Design the plate that 352 slanting wires lean against in a wafer probe head.

- Wires: tungsten, 0.053 mm, tapered to a 0.015 mm point; four square borders centred at (±3.3, ±3.3), 22 per side at 0.25 mm pitch, opposite rows 6 mm apart.
- They are threaded from below, straight, arriving up to 0.1 mm off. Afterwards the guide 1.35 mm below is moved 0.13 mm in -x and -y, and the wires lean against this plate.
- Line-up pins of 1.0 mm at (±7, ±7).
- Clamped between a flat base and a 0.2 mm foil by M2 screws at radius 16.8 mm, 14.5° and every 90°.
- Dowels of 2.5 mm at radius 16.2 on the axes; the plate must stay centred from -55 to 180 °C.
- M1.6 screws pass at radius 17.4, 30° and every 90°.
- A hook from below must reach the foil at (±19.2, 0).
- Radius 20 and thickness 0.3 at most; 300 a year.

The wires carry separate signals and lean on the hole edges, so the plate is hard, insulating silicon nitride, diamond-ground from a fired blank, lapped to 0.25 mm and drilled.

Each 0.08 mm hole opens downward in a 45° cone, 0.22 mm wide. That catches a point arriving 0.1 mm off and still leaves 0.03 mm of wall between neighbours at 0.25 mm pitch. The cone also gives the leaning wire room below the straight part of the hole.

Wire and pin holes are drilled in one holding, because the pins stand in for the wires when the guides are lined up. Dowel slots, 2.53 by 3.2 mm, point at the centre, so the plate grows evenly about the wires. The screws pass through clear holes of 2.2 and 1.8 mm. The rim is cut back beyond x = ±18.8 on two sides, where the hook reaches past it to the foil.

The part in FreeCAD (millimetres):

```python
"""Offset guide. The beams lean over its holes' edges."""

import math
import FreeCAD as App
import Part
from FreeCAD import Vector

RIM_R, FLAT, FAR_FLAT, CLEAR = 20, 15.7, 19.5, 21
SCALLOP = [(-CLEAR, -FLAT, 0), (-7.4, -FLAT, 1), (-5.6, -14.4, 2)]
NEAR_LOBE = [(-2.7, -17.3, 1.6), (-2.7, -CLEAR, 0), (FLAT, -CLEAR, 0)]
RIGHT_LOBE = [(FLAT, -4, 1.6), (17.6, -3.2, 2), (CLEAR, 0.2, 0)]
FAR_LOBE = [(CLEAR, FLAT, 0), (4.3, FLAT, 1.6), (0.5, FAR_FLAT, 2)]
LEFT_LOBE = [(-FLAT, FAR_FLAT, 0), *[(-x, -y, r) for x, y, r in RIGHT_LOBE]]
NEAR_LOBE_R, FLAT_BLEND_R = 1.5, 2
INDEX_R, INDEX_DEPTH, INDEX_ANGLE = 2.4, 0.5, 129.5  # groove that shows which way round the head goes
RELIEF = [(18.8, -3, 0), (CLEAR, -3, 0), (CLEAR, 4, 0), (18.8, 1.4, 1)]  # lets the hook reach the foil
OFFSET_T = GUIDE_WEB = 0.25  # thickness where the beams pass
SCREW_R, SCREW_ANGLE = 16.8, 14.5
SCREW_CLEAR = 2.2
DOWEL_R = 16.2
DOWEL_D = 2.5
SLOT_W, SLOT_L = DOWEL_D + 0.03, 3.2  # radial slots: the plates grow with heat about the middle of the array
MOUNT_R, MOUNT_ANGLE = 17.4, 30
MOUNT_D = 1.8
CHIP, CHIP_PITCH = 6, 6.6
ROW_COUNT, BEAM_PITCH = 22, 0.25
GUIDE_HOLE_D, LEAD_IN_D = 0.08, 0.22
LINE_UP_AT, LINE_UP_D = 7, 1  # for the fitter's four pins, which line up the plate and the guide below for threading


def polar(r, angle):
    return r * math.cos(math.radians(angle)), r * math.sin(math.radians(angle))


def four(r, angle):
    return [polar(r, angle + 90 * k) for k in range(4)]


SCREWS = four(SCREW_R, SCREW_ANGLE)
MOUNTS = four(MOUNT_R, MOUNT_ANGLE)
ROW = [(k - (ROW_COUNT - 1) / 2) * BEAM_PITCH for k in range(ROW_COUNT)]
BORDER = [p for s in ROW for edge in (-CHIP / 2, CHIP / 2) for p in ((s, edge), (edge, s))]
BEAMS = [(x + i * CHIP_PITCH / 2, y + j * CHIP_PITCH / 2) for i in (-1, 1) for j in (-1, 1) for x, y in BORDER]
LINE_UPS = [(i * LINE_UP_AT, j * LINE_UP_AT) for i in (-1, 1) for j in (-1, 1)]


def upright_edge(shape, x, y):
    """The upright edge of a plate that is nearest to x, y."""
    upright = [e for e in shape.Edges if e.BoundBox.ZLength > OFFSET_T / 2]
    return min(upright, key=lambda e: math.hypot(e.CenterOfMass.x - x, e.CenterOfMass.y - y))


def rounded(corners):
    points = [Vector(x, y, 0) for x, y, _ in corners]
    shape = Part.Face(Part.makePolygon(points + points[:1])).extrude(Vector(0, 0, OFFSET_T))
    for x, y, r in corners:
        if r:
            shape = shape.makeFillet(r, [upright_edge(shape, x, y)])
    return shape


def disc_within(corners):
    shape = rounded(corners).common(Part.makeCylinder(RIM_R, OFFSET_T))
    flat_ends = four(RIM_R, -math.degrees(math.acos(FLAT / RIM_R)))
    shape = shape.makeFillet(FLAT_BLEND_R, [upright_edge(shape, x, y) for x, y in flat_ends])
    x, y = polar(RIM_R + INDEX_R - INDEX_DEPTH, INDEX_ANGLE)
    return shape.cut(Part.makeCylinder(INDEX_R, OFFSET_T, Vector(x, y, 0)))


def outline():
    shape = disc_within(SCALLOP + NEAR_LOBE + RIGHT_LOBE + FAR_LOBE + LEFT_LOBE)
    return shape.makeFillet(NEAR_LOBE_R, [upright_edge(shape, NEAR_LOBE[0][0], -RIM_R)])


def relieved_outline():
    relief = rounded(RELIEF)
    return outline().cut([relief, relief.rotated(Vector(0, 0, 0), Vector(0, 0, 1), 180)])


def fixing_holes(mount_d):
    """What the plate has for the dowels and screws."""
    r = SLOT_W / 2
    x1, x2 = DOWEL_R - SLOT_L / 2 + r, DOWEL_R + SLOT_L / 2 - r
    sides = [
        Part.LineSegment(Vector(x1, -r, 0), Vector(x2, -r, 0)),
        Part.Arc(Vector(x2, -r, 0), Vector(x2 + r, 0, 0), Vector(x2, r, 0)),
        Part.LineSegment(Vector(x2, r, 0), Vector(x1, r, 0)),
        Part.Arc(Vector(x1, r, 0), Vector(x1 - r, 0, 0), Vector(x1, -r, 0)),
    ]
    slot = Part.Face(Part.Wire([s.toShape() for s in sides])).extrude(Vector(0, 0, OFFSET_T))
    holes = [slot.rotated(Vector(0, 0, 0), Vector(0, 0, 1), 90 * k) for k in range(4)]
    holes += [Part.makeCylinder(SCREW_CLEAR / 2, OFFSET_T, Vector(x, y, 0)) for x, y in SCREWS]
    holes += [Part.makeCylinder(mount_d / 2, OFFSET_T, Vector(x, y, 0)) for x, y in MOUNTS]
    return holes


def beam_holes(z):
    """What is drilled out of a web whose underside lies at z: each hole has a lead-in for the point."""
    hole = Part.makeCylinder(GUIDE_HOLE_D / 2, GUIDE_WEB)
    hole = hole.fuse(Part.makeCone(LEAD_IN_D / 2, 0, LEAD_IN_D / 2)).removeSplitter()
    return [hole.translated(Vector(x, y, z)) for x, y in BEAMS]


drilled = True

plate = relieved_outline().cut(fixing_holes(MOUNT_D))
if drilled:
    plate = plate.cut(beam_holes(0))
    plate = plate.cut([Part.makeCylinder(LINE_UP_D / 2, OFFSET_T, Vector(x, y, 0)) for x, y in LINE_UPS])

result = plate
Part.show(result)
```
